This small spindle carries the code disc of a motor's position sensor at 3000 rpm. From its driven end, two bearings of 8 x 19 x 6 mm sit at 6 to 12 and 14 to 20 mm; their inner rings are 11.5 mm across and will be bonded under light preload. The disc's hub, with an 8 mm bore, follows from 20 to 25.2 mm. At the driven end enters a coupling tongue 4.02 mm wide, 14 mm long and up to 3.2 mm high, which must fit without play in a 4 mm slot; it is slit into two cheeks that spring together. The far end holds a magnet of 6 x 2.5 mm, magnetised across, which a chip just beyond reads to count turns. Temperatures reach 110 °C, and we make 20,000 sensors a year.

The magnet decides the material. Ordinary steel round it would draw off the field that the chip must read, so the spindle is austenitic stainless steel. Grade 303 cuts freely, which suits turning from bar.

The driven end is a head of 16 mm, wide enough for the whole 14 mm tongue, with a slot 4 mm wide and 3.5 mm deep. Behind it a neck of 11 mm, 0.6 mm long, touches only the bearing's 11.5 mm inner ring and keeps the head off the rest.

The shank is 7.98 mm all the way to the end. The 0.02 mm of play lets both inner rings and the hub slide until they take the preload, and then holds the retaining compound. A pocket of 6.1 x 2.5 mm in the end takes the magnet flush and leaves a wall of 0.9 mm.

The model, in CadQuery:

```python
"""Encoder spindle."""

import cadquery as cq

LEAD_IN = 0.5
STACK_X, LAMINATIONS, LAMINATION_T = 55, 220, 0.5
STACK_L = LAMINATIONS * LAMINATION_T
REAR_X = STACK_X + STACK_L
GLUE_PLAY = 0.1
BOND_PLAY = 0.02
TAIL_D, TAIL_X, DRIVE_SLOT, DRIVE_SLOT_DEPTH = 16, 195, 4, 3.5
REAR_L = 43
ENCODER_X = REAR_X + REAR_L
BASE_PILOT_H = 3
SMALL_BEARING = (8, 19, 6, 11.5)  # 698, bonded in
SMALL_BEARING_X = ENCODER_X - BASE_PILOT_H
PRELOAD_L = 2
SMALL_BEARING_PITCH = SMALL_BEARING[2] + PRELOAD_L
COUPLING_T = 3
COUPLING_PLAY = 0.5
SPINDLE_X = TAIL_X + COUPLING_T + 2 * COUPLING_PLAY
SPINDLE_NECK = 11
DISC_HUB_X = SMALL_BEARING_X + SMALL_BEARING_PITCH + SMALL_BEARING[2]
DISC_HUB_L = 5.2
TURNS_MAGNET_D, TURNS_MAGNET_L = 6, 2.5  # in the spindle's end, under the board's turn counter

SPINDLE_HEAD, SPINDLE_L = SMALL_BEARING_X - SPINDLE_X, DISC_HUB_X + DISC_HUB_L - SPINDLE_X
SPINDLE_R = (SMALL_BEARING[0] - BOND_PLAY) / 2
SPINDLE_OUTLINE = [(TAIL_D / 2 - 0.3, 0), (TAIL_D / 2, 0.3), (TAIL_D / 2, SPINDLE_HEAD - 0.6), (SPINDLE_NECK / 2, SPINDLE_HEAD - 0.6), (SPINDLE_NECK / 2, SPINDLE_HEAD),
                   (SPINDLE_R, SPINDLE_HEAD), (SPINDLE_R, SPINDLE_L - LEAD_IN), (SPINDLE_R - 0.3, SPINDLE_L)]

spindle = (
    cq.Workplane("XZ")
    .polyline([(0, 0), *SPINDLE_OUTLINE, (0, SPINDLE_L)])
    .close()
    .revolve(360, (0, 0, 0), (0, 1, 0))
    .cut(cq.Workplane("XY").rect(DRIVE_SLOT, 2 * TAIL_D).extrude(DRIVE_SLOT_DEPTH))
    .cut(
        cq.Workplane("XY", origin=(0, 0, SPINDLE_L))
        .circle((TURNS_MAGNET_D + GLUE_PLAY) / 2)
        .extrude(-TURNS_MAGNET_L)
    )
)

result = spindle
```
